The underside of a drone's folding arm needs a cover that also indexes the arm at 0°, 128° and 140°. From the pivot's axis outward (x) and the joint with the arm's upper half (z 0), the arm turns on a 5.7 mm post over a thrust ring 7.8 mm across at z −4.15, is 14.6 mm wide at x 3 and 12.4 mm at x 34, and meets a motor seat 10.6 mm across at x 33.5 and a cup 24.2 mm across at x 42; inside, a lamp board lies at z −1.6 from x 6 to 21.5 over a 6 × 4 mm lens at x 15.5, screws rise at x 8.4 and 24.3, and a flat cable 2.6 mm high winds round the pivot at radius 4. On the side away from the fold, an acetal leaf spring, hung at x −25 and propped at x −13, presses its nose (radius 0.5 mm, 7 N/mm, preloaded 0.5 mm) in between z −5 and −1.1 and must hold 0.1 N·m, and a stop at x 3 starts 6.3 mm off the axis and takes 20 N applied at x 42; 200,000 a year.

The index sets the root's shape. I give it a cam of 5 mm radius with notches 0.9 mm deep. Leaving one, the nose is deflected 1.4 mm and presses with 9.8 N. The open notch's 62° flank turns that into 18 N, or 0.09 N·m at the cam. But a folding arm also pulls the nose forward along its leaf, and each newton of that takes about 0.2 N off the nose's pressure. This leaves 7.1 N and 0.07 N·m, which a friction of 0.2 brings to about 0.1, with nothing to spare.

By their flanks alone the folded notches are weaker. They lie only 1.0 mm apart on the cam and run together, with a ridge under 0.3 mm high between them, and the arm opens out of them over a 40° flank. The same sum gives 0.04 N·m for that flank and, with the preload's 3.5 N, 0.03 for the ridge. But an opening arm pushes the nose back along its leaf, and each newton of that adds about 0.2 N to the nose's pressure. The 40° flank is also straight on a round cam, so the nose leaves it at 49° to the cam's rim, with 8.5 N. With a friction of 0.2 both holds then come to about 0.12 N·m. With much less friction they fall short, and the open notch does with any less, so all three holds must be measured on the first mouldings. If the open one is short, the leaf must be stiffer. If the ridge lets go early, the front arms, which fold to 140°, need a cover of their own, with no notch at 128° and a 40° flank out of the one at 140°; the rear ones, which fold only to 128°, never cross the ridge and keep this cover. The model still has only this shared cover and lacks the front arms' own.

The open notch has a chamfer below, so the arm can be lowered past the preloaded nose. Until then the nose leans on the thrust ring, 3.9 mm from the axis, and the chamfer reaches in to 3.68.

Above the cam a 1 mm ledge is the cable's floor. A skirt at radius 5.1 to 6.1 mm rises 2.8 mm past the joint, as high as the cable needs, and keeps it away from the stop.

The shoulder is 7.3 mm to each side, so it overlaps the stop by 1.0 mm. The upper half shares that load.

The rest is a tray with 1.0 mm walls and a 1.1 mm floor, moulded in ABS, which lets acetal slide on it. A tower under the lamp board sinks one screw's head, a collar locates the other screw's boss, and a window takes the lens.

CAD program (CadQuery, mm):

```python
"""Link cover A. Heights count from the craft's belly: the joint with the arm's upper half, the brief's z 0, is at z 22 here."""

import math
import cadquery as cq

WALL = 1.0
RIB = 1.35  # ribs and bars that carry loads
DRAFT = 1.0  # faces that show
CORE_DRAFT = 0.6  # hidden ribs, bosses and bores
PLAY = 0.2
SEAM = 22  # height at which shells, links and pods part
CLEAR_D = 1.9
SINK_D = 3.7
BOSS_D = 3.7
TOWER_D = SINK_D + 2 * WALL
LINK = 42
FRONT_FOLD, REAR_FOLD = 140, 128
LINK_Z, COVER_FLOOR = (17.9, 25.9), 19
SHOULDER_X, SHOULDER_W, NECK_X, NECK_W = 3, 7.3, 34, 6.2  # the link's half width at its root and at the pod
POST_D = 5.8
CAM_R, CAM_TOP, NOTCH_DEPTH, DETENT_ANGLE = 5, SEAM - WALL, 0.9, 270
STEEP_FLANK, GENTLE_FLANK = 62, 40  # the leaf's own slant makes the second as hard to climb as the first
NOSE_R = 0.5
PRELOAD = 0.5
SKIRT_R = (5.1, 6.1)
SKIRT_ANGLE = 118
LIP_T = 1.15
COVER_SCREW_X, CUP_SCREW_X = 8.4, 24.3
LAMP_X = 15.5
LAMP_Z = 20.4
COVER_SEAT = LAMP_Z - 0.8  # leaves the cover's screw two diameters of thread
LENS = (6, 4)
CUP_R = 12.1
MODULE = 0.3
PINION_TEETH = 9
GEAR_TEETH = 48
CENTRES = MODULE * (PINION_TEETH + GEAR_TEETH) / 2
MOTOR_D = 8.5


def polar(r, angle):
    return r * math.cos(math.radians(angle)), r * math.sin(math.radians(angle))


def at(x, y, z):
    return cq.Workplane("XY", origin=(x, y, z))


def peg(d, tip, root, x=0):
    """A round peg, d across at its tip and wider toward its root."""
    length = abs(root - tip)
    root_r = d / 2 + length * math.tan(math.radians(CORE_DRAFT))
    return cq.Workplane(obj=cq.Solid.makeCone(d / 2, root_r, length, cq.Vector(x, 0, tip), cq.Vector(0, 0, root - tip)))


def lead_in(d, mouth, size=0.3, x=0, y=0):
    """Chamfers the mouth of a bore that runs up from there."""
    return cq.Workplane(obj=cq.Solid.makeCone(d / 2 + size, d / 2 - size, 2 * size, cq.Vector(x, y, mouth), cq.Vector(0, 0, 1)))


def wedge(plane, r, flanks, height):
    """A round of radius r at the origin, whose left and right flank run down from it at these angles."""
    left, right = polar(r, 90 + flanks[0]), polar(r, 90 - flanks[1])
    left_foot = left[0] - (left[1] + height) / math.tan(math.radians(flanks[0]))
    right_foot = right[0] + (right[1] + height) / math.tan(math.radians(flanks[1]))
    return (
        plane.moveTo(*right)
        .threePointArc((0, r), left)
        .lineTo(left_foot, -height)
        .lineTo(right_foot, -height)
        .close()
    )


def link_plan(inset=0.0):
    """The beam between shoulder and pod; the room inside it runs out at the shoulder."""

    def w(x):
        return SHOULDER_W + (NECK_W - SHOULDER_W) * (x - SHOULDER_X) / (NECK_X - SHOULDER_X) - inset

    x0, x1 = SHOULDER_X - inset, NECK_X + 2
    return [(x0, -w(x0)), (x1, -w(x1)), (x1, w(x1)), (x0, w(x0))]


def link_beam(z):
    """The lower half of the beam, from the seam to its bottom face at z, with the long edges rounded."""
    inset = (SEAM - z) * math.tan(math.radians(DRAFT))
    return (
        at(2 * inset, 0, z)
        .polyline(link_plan(inset))
        .close()
        .workplane(offset=SEAM - z)
        .center(-2 * inset, 0)
        .polyline(link_plan())
        .close()
        .loft(ruled=True)
        .faces("<Z")
        .edges("<Y or >Y")
        .fillet(0.6)
    )


def skirt(inner, z0, z1):
    """From this radius to the outside of the cable's skirt, on the side away from the fold. Its nose is bevelled to scoop the cable in."""
    outer, end = SKIRT_R[1], SHOULDER_X - 0.1
    nose = 6 - SKIRT_ANGLE
    plan = (
        at(0, 0, z0)
        .moveTo(end, -inner)
        .lineTo(0, -inner)
        .threePointArc(polar(inner, (nose - 90) / 2), polar(inner, nose))
    )
    if inner < SKIRT_R[0]:
        plan = plan.lineTo(*polar(SKIRT_R[0], nose))
    return (
        plan.lineTo(*polar(outer - 0.5, -SKIRT_ANGLE))
        .lineTo(*polar(outer, -SKIRT_ANGLE))
        .threePointArc(polar(outer, (-SKIRT_ANGLE - 90) / 2), (0, -outer))
        .lineTo(end, -outer)
        .close()
        .extrude(z1 - z0)
    )


def make_link_cover_a():
    """The lower half of a link that folds anticlockwise, with the detent's cam."""
    bottom, floor = LINK_Z[0], COVER_FLOOR
    part = (
        link_beam(bottom)
        .cut(at(0, 0, SEAM).polyline(link_plan(WALL)).close().extrude(floor - SEAM, taper=DRAFT))
        .cut(at(LINK, 0, SEAM).circle(CUP_R + 0.15).extrude(bottom - SEAM, taper=CORE_DRAFT))
        .cut(at(LINK - CENTRES, 0, SEAM).circle(MOTOR_D / 2 + WALL + 0.25).extrude(bottom - SEAM, taper=CORE_DRAFT))
    )

    # cam: a notch for open, with a lead-in for the leaf, and one each for the front and the rear fold
    x = SHOULDER_X + 0.3
    y = math.sqrt(CAM_R**2 - x**2)
    part = part.union(
        at(0, 0, SEAM).moveTo(x, y).threePointArc((-CAM_R, 0), (x, -y)).close().extrude(bottom - SEAM, taper=CORE_DRAFT)
    )
    x = SHOULDER_X
    y = math.sqrt(CAM_R**2 - x**2)
    z = bottom + WALL / 2
    part = part.union(
        at(0, 0, z).moveTo(x, -y).threePointArc((CAM_R, 0), (x, y)).close().extrude(SEAM - z, taper=CORE_DRAFT)
    )
    x0, x1 = CAM_R - 1, COVER_SCREW_X - 2
    part = part.union(at((x0 + x1) / 2, 0, floor).rect(x1 - x0, RIB).extrude(LAMP_Z - floor))

    x, y = polar(CAM_R - NOTCH_DEPTH + NOSE_R, DETENT_ANGLE)
    for fold, flank in ((0, STEEP_FLANK), (FRONT_FOLD, STEEP_FLANK), (REAR_FOLD, GENTLE_FLANK)):
        notch = wedge(at(x, y, bottom), NOSE_R + 0.06, (STEEP_FLANK, flank), NOSE_R + 0.1).extrude(
            CAM_TOP - bottom, taper=CORE_DRAFT
        )
        part = part.cut(notch.rotate((0, 0, 0), (0, 0, 1), -fold))
    part = part.cut(lead_in(2 * NOSE_R + 0.04, bottom, PRELOAD - 0.1, x, y))

    # floor and skirt of the cable's channel, over the leaf
    part = (
        part.union(skirt(CAM_R - 0.5, CAM_TOP, SEAM))
        .union(skirt(SKIRT_R[0], SEAM, LINK_Z[1] - WALL - 0.1))
        .cut(peg(POST_D + 0.2, bottom, SEAM))
        .cut(lead_in(POST_D + 0.2, bottom))
    )

    # screw tower under the lamp board, lamp window, and a collar that keys the link's boss
    window = (
        at(LAMP_X, 0, bottom)
        .rect(LENS[0] + PLAY, LENS[1] + PLAY)
        .extrude(floor - bottom)
        .edges("|Z")
        .fillet(1.1)
    )
    return (
        part.union(peg(TOWER_D, LAMP_Z, floor, COVER_SCREW_X))
        .cut(peg(SINK_D, COVER_SEAT, bottom - 1, COVER_SCREW_X))
        .cut(at(COVER_SCREW_X, 0, COVER_SEAT).circle(CLEAR_D / 2).extrude(LAMP_Z - COVER_SEAT))
        .cut(at(CUP_SCREW_X, 0, bottom).circle(CLEAR_D / 2).extrude(floor - bottom))
        .cut(window)
        .union(at(CUP_SCREW_X, 0, floor).circle((BOSS_D + PLAY) / 2 + LIP_T).extrude(LAMP_Z - PLAY - floor))
        .cut(peg(BOSS_D + PLAY, floor, LAMP_Z, CUP_SCREW_X))
    )


result = make_link_cover_a()
```
